We store kibble of up to 12 mm in a tube that lifts out for washing, at least 1.2 litres. Datum: its axis, x forward, heights from the floor.

Its foot stands in a cup at 101.5 mm, bore radius 46.2. The cup has a 4 mm wide key at the rear, up to 106 mm, and side windows 7.6 wide whose upper edges are at 117.1. In the cup turns a rotor, radius 43.8, top at 118.5, with a stem of 8 mm radius. Above 153 a stirrer arm rises at 45 degrees to a radius of 32. The cup's outlet, x = 18 to 44, must never see falling food directly.

The lid has two side lugs, 12 wide, 349.5 to 353 high, reaching a radius of 49.2. They drop in and lock by 20 degrees, and must not shake loose. Its gasket, radius 47.1, seals at 341.

The surrounding tube is 49.3 in radius at 346 and wider below. Lid, hopper and cup are pulled out together with up to 35 N. 10,000 a year.

Polypropylene suits dry food and washing, and it bears the flexing of built-in springs. A long core from above forms the tube, so it tapers by 0.6 degrees, from 48.8 mm radius at the rim to about 46 at the foot, with a wall of 1.8 mm down to the rotor. Below the lid it holds about 1.3 litres.

A sloping half floor rises at 45 degrees from just behind the axis. It roofs the outlet, so food reaches it only by the rotor, and it stays under the stirrer. A round notch lets the stem through.

Two outside barbs, 7 mm wide, catch in the cup's windows. They bear about 35 / (2 x 7 x 0.65) = 4 MPa. A notch at the rear fits the key and keeps the roof over the outlet.

The lid's lugs pass through two slots in the wall. The floor of each is a spring arm with a tooth that rises 1.1 mm behind the lug and holds it shut. Two slides in the mould form slots and barbs.

The part in FreeCAD (millimetres):

```python
"""Hopper."""

import math
import FreeCAD as App
import Part
from FreeCAD import Vector

THIN_WALL = 2.5
FINE_DRAFT = 0.6
GAP = 0.2  # between mouldings that meet
DECK_Z = 210
LID_Z = 359.5
HOPPER_TOP, HOPPER_R, HOPPER_WALL, HOPPER_KEY = LID_Z, 48.8, 1.8, 4
SEAT_Z = 96
SEAT_T = 3
CUP_Z = SEAT_Z + SEAT_T
CUP_R = 48.3
CUP_TOP = CUP_Z + THIN_WALL
CATCH_Z = 117
CATCH_W = 7
CATCH_BARB = 0.8
BAFFLE_X, BAFFLE_Z, BAFFLE_NOTCH = -6, 119.5, 9
ROTOR_R = 43.8
ROTOR_TOP = 118.5
STEM_TOP = 140
BAYONET_Z = 349.5
BAYONET_W = 12
BAYONET_H = 3.5
BAYONET_TURN = 20
DETENT, DETENT_FLANK, DETENT_ARM, DETENT_SLIT = 1.1, 50, 3, 1.5  # a sprung tooth behind each lug; the lid opens at 0.7 N m

ORIGIN, X_AXIS, Y_AXIS, Z_AXIS = Vector(0, 0, 0), Vector(1, 0, 0), Vector(0, 1, 0), Vector(0, 0, 1)


def tan(degrees):
    return math.tan(math.radians(degrees))


def polar(r, degrees):
    return r * math.cos(math.radians(degrees)), r * math.sin(math.radians(degrees))


def polygon(points):
    """The closed wire through the points."""
    return Part.makePolygon([*points, points[0]])


def post(r, z0, z1, draft):
    """A round bar on the Z axis from z0 up to z1, of radius r at z0, that narrows by the draft."""
    return Part.makeCone(r, r - (z1 - z0) * tan(draft), z1 - z0, Vector(0, 0, z0))


def wedge(u, v, start, end, draft=FINE_DRAFT):
    """A block over the spans u in x and v in y, from start to end along z, that narrows by the draft."""
    def outline(at, less):
        (a, b), (c, d) = sorted(u), sorted(v)
        corners = [(a + less, c + less), (b - less, c + less), (b - less, d - less), (a + less, d - less)]
        return polygon([Vector(p, q, at) for p, q in corners])
    return Part.makeLoft([outline(start, 0), outline(end, abs(end - start) * tan(draft))], True, True)


def slab(y0, y1, *outline):
    """The prism from y0 to y1 of an outline of (x, z)."""
    return Part.Face(polygon([Vector(x, y0, z) for x, z in outline])).extrude(Vector(0, y1 - y0, 0))


def hopper_r(z, inset=0.0):
    return HOPPER_R - inset - (HOPPER_TOP - z) * tan(FINE_DRAFT)


def baffle(rise):
    """All under the hopper's sloping half floor, whose underside is rise = 0."""
    return slab(-60, 60, (BAFFLE_X - 0.5, CUP_Z), (60, CUP_Z), (60, BAFFLE_Z + rise + 60 - BAFFLE_X), (BAFFLE_X, BAFFLE_Z + rise))


def cup_key(play):
    """The key in the cup that keeps the baffle over the outlet; play gives its notch in the hopper."""
    return wedge((-CUP_R + 1, -ROTOR_R - 1.2 + 20 * play), (-HOPPER_KEY / 2 - play, HOPPER_KEY / 2 + play), CUP_TOP, CUP_TOP + 4.5 + 2 * play)


ENTRY_X, SLOT_FLOOR = -polar(HOPPER_R - 1.3, BAYONET_TURN)[1], BAYONET_Z - 0.3
ARM_ROOT, ARM_END, ARM_FOOT = ENTRY_X - BAYONET_W / 2 - 0.4, 1 - BAYONET_W / 2, SLOT_FLOOR - DETENT_ARM


def bayonet_slot():
    """The way of the lid's left lug through the hopper's wall. Its floor is a spring arm, whose tooth rises behind the lug."""
    half, roof, jamb = BAYONET_W / 2, BAYONET_Z + BAYONET_H + GAP, 2 * ENTRY_X - ARM_ROOT
    flank = lambda z: (-half - (z - BAYONET_Z) / tan(DETENT_FLANK), z)
    crest = flank(BAYONET_Z + DETENT)
    way = [(half + GAP, SLOT_FLOOR), (half + GAP, roof), (jamb + 0.5, roof), (jamb, roof + 0.5), (jamb, HOPPER_TOP - 1), (jamb + 1, HOPPER_TOP), (ARM_ROOT - 1, HOPPER_TOP), (ARM_ROOT, HOPPER_TOP - 1), (ARM_ROOT, SLOT_FLOOR)]
    tooth = [(jamb, SLOT_FLOOR), (crest[0] - 0.5, crest[1]), crest, flank(SLOT_FLOOR)]
    slit = [(ARM_END, SLOT_FLOOR), (ARM_END, ARM_FOOT), (ARM_ROOT, ARM_FOOT), (ARM_ROOT, ARM_FOOT - DETENT_SLIT), (ARM_END + DETENT_SLIT, ARM_FOOT - DETENT_SLIT), (ARM_END + DETENT_SLIT, SLOT_FLOOR)]
    return slab(HOPPER_R - 12, HOPPER_R + 1, *way, *tooth, *slit)


# A tube for dry food. With cup, rotor and lid it lifts out as one closed vessel
waist, r = hopper_r(BAFFLE_Z, HOPPER_WALL), hopper_r(CATCH_Z)
profile = [(0, CUP_TOP), (hopper_r(CUP_TOP) - 0.4, CUP_TOP), (hopper_r(CUP_TOP + 0.6), CUP_TOP + 0.6), (HOPPER_R, HOPPER_TOP), (0, HOPPER_TOP)]
hopper = Part.Face(polygon([Vector(x, 0, z) for x, z in profile])).revolve(ORIGIN, Z_AXIS, 360)

chute = post(waist, BAFFLE_Z, HOPPER_TOP, -FINE_DRAFT).cut(baffle(HOPPER_WALL * math.sqrt(2)))  # the baffle covers the outlet
under = slab(-60, 60, (-60, CUP_Z), (60, CUP_Z), (60, BAFFLE_Z + 60 - BAFFLE_X), (BAFFLE_X, BAFFLE_Z), (-60, BAFFLE_Z))
room = post(waist + (BAFFLE_Z - CUP_TOP) * tan(FINE_DRAFT), CUP_TOP, DECK_Z, FINE_DRAFT).common(under)  # the rotor's room
# the seam of the notch lies on its open side
notch = Part.makeCylinder(BAFFLE_NOTCH, STEM_TOP - ROTOR_TOP, Vector(0, 0, ROTOR_TOP)).rotated(ORIGIN, Z_AXIS, 180)
for room_or_notch in (chute, room, notch, cup_key(GAP)):
    hopper = hopper.cut(room_or_notch)

barb = [Vector(-CATCH_W / 2, r + out, CATCH_Z + up) for out, up in ((-0.6, -4), (CATCH_BARB, -0.6), (CATCH_BARB, 0), (-0.6, 0))]
catch = Part.Face(polygon(barb)).extrude(X_AXIS * CATCH_W)
hopper = hopper.fuse([catch, catch.mirror(ORIGIN, Y_AXIS)])  # the cup hangs on these

slot = bayonet_slot()
hopper = hopper.cut([slot, slot.rotated(ORIGIN, Z_AXIS, 180)])

result = hopper.removeSplitter()
Part.show(result)
```
